On one side of a prosthetic elbow, a flat member links the elbow shaft to the forearm frame and carries half of a 30 N m load. Measured from the elbow axis, the frame's two 10 mm bars end at 48 mm along the forearm and 11 mm behind, and at 72 mm along and 9 mm behind, each tapped M3; the shaft is a hexagon 9.78 mm across flats with one flat 0.3 mm deeper, facing 60° forward of the forearm's direction. A 36 mm round cover clamps on the outer face, a cable guide passes through between radii of 8.6 and 15.5 mm from 75° to 160° on the rear side, and cables run along the outside; make 500 a year.

The part is flat and its outline is free, so it is laser-cut from 3 mm 7075 sheet and its outline needs no tool. The hexagon is broached afterwards, since it has to fit the ground shaft closely. At 9.8 mm across flats, with one flat deeper, it is no stock size, so the broach is made to order. Its deeper flat sets the forearm's angle.

The end round the shaft is a 36 mm disc, so the cover has a full seat. It leaves room for the curved guide slot, which has 0.1 mm of play at each radius and lies away from the neck that carries the load.

The neck is 11 mm wide. Its section modulus is 3 × 11² / 6 = 60.5 mm³, so 15 N m gives at most 250 MPa, about half of what 7075 yields at. Both M3 holes are countersunk from outside, so no screw head stands up where the cables run.

The model, in build123d:

```python
"""Near strap. The origin lies 4 mm behind the elbow axis, on the outer face; X runs along the forearm, Y forward and Z outward."""

import math
from build123d import *

ELBOW_AHEAD = 4  # elbow axis in front of the forearm's axis
CLEARANCE = {2: 2.2, 2.5: 2.7, 3: 3.2}
SINK = 2.24  # head of an ISO 10642 screw, in diameters
PRINT_PLAY = 0.2
COVER_D = 36
STRAP_T = 3
STRAP_WIDTH = 11
CROSS_BARS = [(48, -7), (72, -5)]
HEX = 9.8
MASTER_FLAT = 0.3
HEX_TURN = -30
GUIDE = (8.6, 15.5, 24)
GUIDE_ANGLES = (-160, -75)


def polar(radius, angle, centre=(0, 0)):
    return centre[0] + radius * math.cos(math.radians(angle)), centre[1] + radius * math.sin(math.radians(angle))


def heading(a, b):
    return math.degrees(math.atan2(b[1] - a[1], b[0] - a[0]))


def at_z(points, z):
    return [(x, y, z) for x, y in points]


def under(points, z):
    """Places for holes and screws that enter from below."""
    return [Pos(x, y, z) * Rot(180, 0, 0) for x, y in points]


def belt(*wheels):
    """The face inside a belt led anticlockwise round wheels (x, y, radius): negative for a hollow, 0 for a corner."""
    pairs = list(zip(wheels, wheels[1:] + wheels[:1]))
    ways = [heading(a, b) - math.degrees(math.asin((b[2] - a[2]) / math.dist(a[:2], b[:2]))) for a, b in pairs]
    edges = []
    for (a, b), before, way in zip(pairs, ways[-1:] + ways, ways):
        if a[2]:
            turn = (way - before) % 360 if a[2] > 0 else -((before - way) % 360)
            edges.append(Edge.make_three_point_arc(*(polar(a[2], before + share * turn - 90, a) for share in (0, 0.5, 1))))
        edges.append(Edge.make_line(polar(a[2], way - 90, a), polar(b[2], way - 90, b)))
    return Face(Wire(edges))


def chamfered(points):
    """A lathe contour of (diameter, z) from corners (diameter, z, chamfer)."""
    contour = []
    for k, (d, z, *size) in enumerate(points):
        for other in (points[k - 1], points[(k + 1) % len(points)]) if size else ():
            share = size[0] / math.hypot((other[0] - d) / 2, other[1] - z)
            contour.append((d + share * (other[0] - d), z + share * (other[1] - z)))
        if not size:
            contour.append((d, z))
    return contour


def half_section(points):
    """The sketch of a turned piece, to revolve about Z."""
    return Face(Wire.make_polygon([(d / 2, 0, z) for d, z in chamfered(points)]))


def sunk(d, depth, deep=0):
    """The hole for a countersunk screw whose head lies so deep under z = 0."""
    head, shank = SINK * d + 2 * deep, CLEARANCE[d]
    return Solid.revolve(half_section([(0, 0.5), (head + 1, 0.5), (shank, (shank - head) / 2), (shank, -depth), (0, -depth)]), 360, Axis.Z)


def hex_section(play=0):
    """The elbow shaft's, with the master flat toward +Y."""
    with BuildSketch() as hexagon:
        RegularPolygon((HEX - play) / 2, 6, major_radius=False)
        with Locations((0, (HEX - play) / 2 - MASTER_FLAT)):
            Rectangle(2 * HEX, HEX, align=(Align.CENTER, Align.MIN), mode=Mode.SUBTRACT)
    return hexagon.sketch


def guide_slot():
    (inside, outside, _), (mouth, end) = GUIDE, GUIDE_ANGLES
    with BuildSketch() as slot:
        Circle(outside + PRINT_PLAY / 2)
        Circle(inside - PRINT_PLAY / 2, mode=Mode.SUBTRACT)
        Polygon((0, 0), polar(COVER_D, mouth - 1.5), polar(COVER_D, end + 1.5), align=None, mode=Mode.INTERSECT)
        fillet(slot.vertices(), 0.5)
    return slot.sketch


def strap_outline():
    near, far = CROSS_BARS
    half, fillet_r = STRAP_WIDTH / 2, 2.6
    reach = math.sqrt((COVER_D / 2 + fillet_r + 0.01) ** 2 - (near[1] + half + fillet_r - ELBOW_AHEAD) ** 2)
    with BuildSketch() as outline:
        add(belt((0, ELBOW_AHEAD, COVER_D / 2), (15, near[1] - half - 8, -8), (*near, half), (*far, half), (reach, near[1] + half + fillet_r, -fillet_r)))
        with Locations((0, ELBOW_AHEAD)):
            add(guide_slot(), mode=Mode.SUBTRACT)
    return outline.sketch


side = 1

with BuildPart() as strap:
    extrude(strap_outline(), STRAP_T, dir=(0, 0, -side))
    with BuildSketch():
        with Locations((0, ELBOW_AHEAD)):
            add(hex_section(), rotation=HEX_TURN)
    extrude(amount=STRAP_T, both=True, mode=Mode.SUBTRACT)
    with Locations(*(at_z(CROSS_BARS, 0) if side > 0 else under(CROSS_BARS, 0))):
        add(sunk(3, STRAP_T), mode=Mode.SUBTRACT)

result = strap.part
```
